Dirt container of a floor robot, lifted out by the user, who should see how full it is. Origin on the floor under the centre, rear +y, z up, mm.
- Well: floor at z = 19, top at z = 63, x ±60.8, y 31.2 to 72.8, rear corners cut from (±60.8, 58) to (±36, 72.8). Above z = 58, also x ±32 forward to y = 0.4. At x = ±48 the front wall has a wedge at its foot, which presses the bin rearward: it stands in to y = 32.5 up to z = 21, and runs out at z = 25.
- Dirt arrives from below through a 50 × 13 duct and a soft lip, 54.6 × 17.6 inside and 56.4 × 19.4 outside, at (0, 14), z = 58.9.
- Air leaves rearward at z = 57 through a foam seal with a 45 × 15 opening. The seal must not be scraped as the bin goes in.
- Filter: 68 × 48.4 × 8.9, upright, slides in from above at y = 64. A foam seal, 2.5 thick before it is squeezed, is glued to its rear face.
- A station sucks the bin empty from below at (0, 43), past a magnet-held flap.
- A lid at z = 72.4 hooks under catches at x = ±61, y = 46, z = 65.4.
- 50 g of dirt. 50,000 a year.

Clear ABS shows the dirt and survives being knocked against a waste bin. The walls are 1.8 mm thick.

The bin fills its well and reaches forward with a shallow nose over the soft lip. Dirt comes up through the nose's floor and drops 40 mm behind it, so it stays in when the fan stops. About 0.16 L remains ahead of the filter. That takes 50 g if it packs to 0.31 g/mL; fluff will fill it sooner.

Two rails inside hold the filter, which slides down in front of the 44 × 14 mm outlet. The floor has a 24 × 12 mm port for the station and a seat for the flap's magnet.

Small wedges on the front wall, at x = ±48, stand out 0.85 mm near the top. They press the bin rearward only as it reaches the bottom, so the foam is squeezed, not scraped. Pads on the flanks are the catches for the lid. In the mould, one slide forms the outlet.

The part in build123d (millimetres):

```python
"""Bin. Holds 0.16 l. The dirt comes in through the floor of its nose, and falls 40 down behind it."""

from math import radians, tan
from build123d import *

LEFT, RIGHT = 1, -1
SIDES = (LEFT, RIGHT)
ACROSS, FACING = Plane.YZ, Plane.XZ  # sketch planes seen from the left (heights are x) and from the front (heights are -y)
DRAFT = 0.6
THIN = 1.8
ROOT_R = THIN / 2
LEAN = tan(radians(DRAFT))
BOSS_D = 5.0
R = 151.5
FLOOR_TOP = 19
MAGNET_SEAT_D = 6.15
THROAT_W = 50
THROAT_H = 13
THROAT_Y = 14
SEAT_TOP = 56.6
BIN_CORNERS = [(-60, 32), (60, 32), (60, 58), (36, 72), (-36, 72), (-60, 58)]
NOSE_HALF, NOSE_Y, NOSE_Z = 31.5, 1.1, SEAT_TOP + 1.9  # the nose reaches forward over the soft lip, and the dirt comes up through its floor
BIN_TOP, BIN_WALL, BIN_WELL_TOP, EMPTYING_Y, OUTLET_Z = 72.4, 1.8, 63, 43, 57
FLAP_MAGNET = (0, 54)
WEDGE_X = 48
LATCH_X = 61
LATCH_Y = 46
LATCH_Z = 65.4
RAIL_CORNER, RAIL_TOP = (34.1, 59.5), 69


def disc(d, at=(0, 0)):
    with BuildSketch(mode=Mode.PRIVATE) as sketch:
        with Locations(at):
            Circle(d / 2)
    return sketch.face()


def poly(points, r=0, only=None):
    """A polygon with all its corners rounded by r, or only those with the given numbers."""
    clockwise = sum(a[0] * b[1] - b[0] * a[1] for a, b in zip(points, [*points[1:], points[0]])) < 0
    with BuildSketch(mode=Mode.PRIVATE) as sketch:
        add(Face(Wire.make_polygon(points[::-1] if clockwise else points)))
        if r:
            fillet([sketch.vertices().sort_by_distance(points[k])[0] for k in only] if only else sketch.vertices(), r)
    return sketch.face()


def rect(x0, x1, y0, y1, r=0):
    return poly([(x0, y0), (x1, y0), (x1, y1), (x0, y1)], r)


def plate(w, h, at=(0, 0), r=0):
    return rect(at[0] - w / 2, at[0] + w / 2, at[1] - h / 2, at[1] + h / 2, r)


def grown(sketch, by):
    return Face(sketch.outer_wire().offset_2d(by)) if by else sketch


def merged(*faces, less=(), within=None):
    with BuildSketch(mode=Mode.PRIVATE) as sketch:
        add(faces)
        if less:
            add(less, mode=Mode.SUBTRACT)
        if within:
            add(within, mode=Mode.INTERSECT)
    return sketch.faces().sort_by(SortBy.AREA)[-1]


def prism(sketch, z0, z1, draft=DRAFT, on=Plane.XY, r=0):
    """The sketch drawn from z0 to z1 along the plane's normal, narrowing toward z1 by the draft, and rounded there by r."""
    face = sketch if sketch.normal_at().Z > 0 else -sketch
    solid = extrude(face, abs(z1 - z0), dir=(0, 0, 1), taper=draft, mode=Mode.PRIVATE).solid()
    if r:
        solid = solid.fillet(r, solid.faces().sort_by(Axis.Z)[-1].edges())
    return (solid if z1 > z0 else solid.mirror(Plane.XY)).moved(on.offset(z0).location)


def spun(profile, at=(0, 0), on=Plane.XY, start=0, arc=360):
    """A profile of (radius, height) points, or a sketch of it, turned about the plane's normal."""
    face = profile if isinstance(profile, Face) else poly(profile)
    solid = revolve(face.moved(Plane.XZ.location), Axis.Z, arc, mode=Mode.PRIVATE).solid()
    return solid.moved(on.location * Location((*at, 0), start))


def pad(sketches, z0, z1, draft=DRAFT, on=Plane.XY, mode=Mode.ADD, r=0):
    add([prism(s, z0, z1, draft, on, r) for s in (sketches if isinstance(sketches, list) else [sketches])], mode=mode)


def pocket(sketches, z0, z1, draft=DRAFT, on=Plane.XY, r=0):
    """Cut from the mouth z0 to the floor z1, which meets the sides in a radius r."""
    pad(sketches, z0, z1, draft, on, Mode.SUBTRACT, r)


def bosses(places, z0, z1, d=BOSS_D, draft=DRAFT, on=Plane.XY):
    """Round posts, d across at their free end z1."""
    pad([disc(d + 2 * abs(z1 - z0) * tan(radians(draft)), p) for p in places], z0, z1, draft, on)


def seats(places, z0, z1, d, on=Plane.XY):
    """Parallel bores for pins, bushes and bearings, with a lead-in at the mouth z0."""
    way = 1 if z1 > z0 else -1
    add([spun([(0, z0), (d / 2 + 0.3, z0), (d / 2, z0 + way * 0.3), (d / 2, z1), (0, z1)], p, on) for p in places], mode=Mode.SUBTRACT)


def common(a, b):
    return a.intersect(b).solids()[0]


def flipped(sketch, side):
    return sketch if side == LEFT else sketch.mirror(Plane.YZ)


def bin_outline(more=0):
    return grown(poly(BIN_CORNERS, 5), more)


def bin_top(more=0, r=5):
    """The bin's rim, with the nose."""
    (x0, front), rest = BIN_CORNERS[0], BIN_CORNERS[1:]
    return grown(poly([(x0, front), (-NOSE_HALF, front), (-NOSE_HALF, NOSE_Y), (NOSE_HALF, NOSE_Y), (NOSE_HALF, front), *rest], r), more)


def throat(more=0):
    return plate(THROAT_W + 2 * more, THROAT_H + 2 * more, (0, THROAT_Y), 4 + more)


def bin_outlet():
    return prism(plate(44, 14, (0, OUTLET_Z), 3), -R, -BIN_CORNERS[3][1] + 3, 0, FACING)


def bin_room(inset):
    """The bin's inside at the top of the two rails between which the filter slides in."""
    (x, y), rear, rail, r = RAIL_CORNER, BIN_CORNERS[3][1] + inset, 1.2, 1.5
    part_of = lambda *limits: merged(bin_outline(inset), within=rect(*limits))
    slot, mouth = poly([(-x, y), (x, y), (x, rear), (-x, rear)], r, only=[2, 3]), plate(2 * x - 7.2, 6, (0, y))
    beside_rail = grown(grown(part_of(x + rail, R, 0, R), -r), r)
    return merged(part_of(-R, R, 0, y - rail), mouth, slot, *[flipped(beside_rail, side) for side in SIDES])


floor, face, inset = FLOOR_TOP + BIN_WALL, BIN_CORNERS[0][1], -BIN_WALL - (BIN_TOP - RAIL_TOP) * LEAN
wedge = poly([(face + 1, BIN_WELL_TOP - 8), (face + 1, BIN_TOP), (face - 0.85, BIN_TOP), (face - 0.73, BIN_WELL_TOP - 2), (face + 0.4, BIN_WELL_TOP - 8)])
with BuildPart() as part:
    pad(bin_top(), BIN_TOP, FLOOR_TOP)
    pocket(rect(-R, R, -R, face + (BIN_TOP - FLOOR_TOP) * LEAN), FLOOR_TOP, NOSE_Z, r=ROOT_R)
    pocket(bin_top(-BIN_WALL), BIN_TOP, RAIL_TOP)
    pocket(merged(bin_top(inset), within=rect(-R, R, 0, 50)), RAIL_TOP, NOSE_Z + BIN_WALL, r=ROOT_R)
    pocket(bin_room(inset), RAIL_TOP, floor, r=ROOT_R)
    pad([flipped(rect(LATCH_X - 2, LATCH_X - 0.05, LATCH_Y - 5, LATCH_Y + 5), side) for side in SIDES], BIN_TOP, LATCH_Z)  # for the lid's hooks
    add([common(prism(wedge, x - 2, x + 2, 0, ACROSS), prism(plate(2.4, R, (x, 0)), BIN_TOP, 40)) for x in (-WEDGE_X, WEDGE_X)])  # they close the fan's seal last
    bosses([FLAP_MAGNET], floor, floor + 1.2, 8.4)
    seats([FLAP_MAGNET], floor + 1.2, floor - 0.8, MAGNET_SEAT_D)
    add(bin_outlet(), mode=Mode.SUBTRACT)
    pocket(throat(), NOSE_Z, NOSE_Z + BIN_WALL, 0)
    pocket(plate(24, 12, (0, EMPTYING_Y), 3), FLOOR_TOP, floor, 0)

result = part.part
```
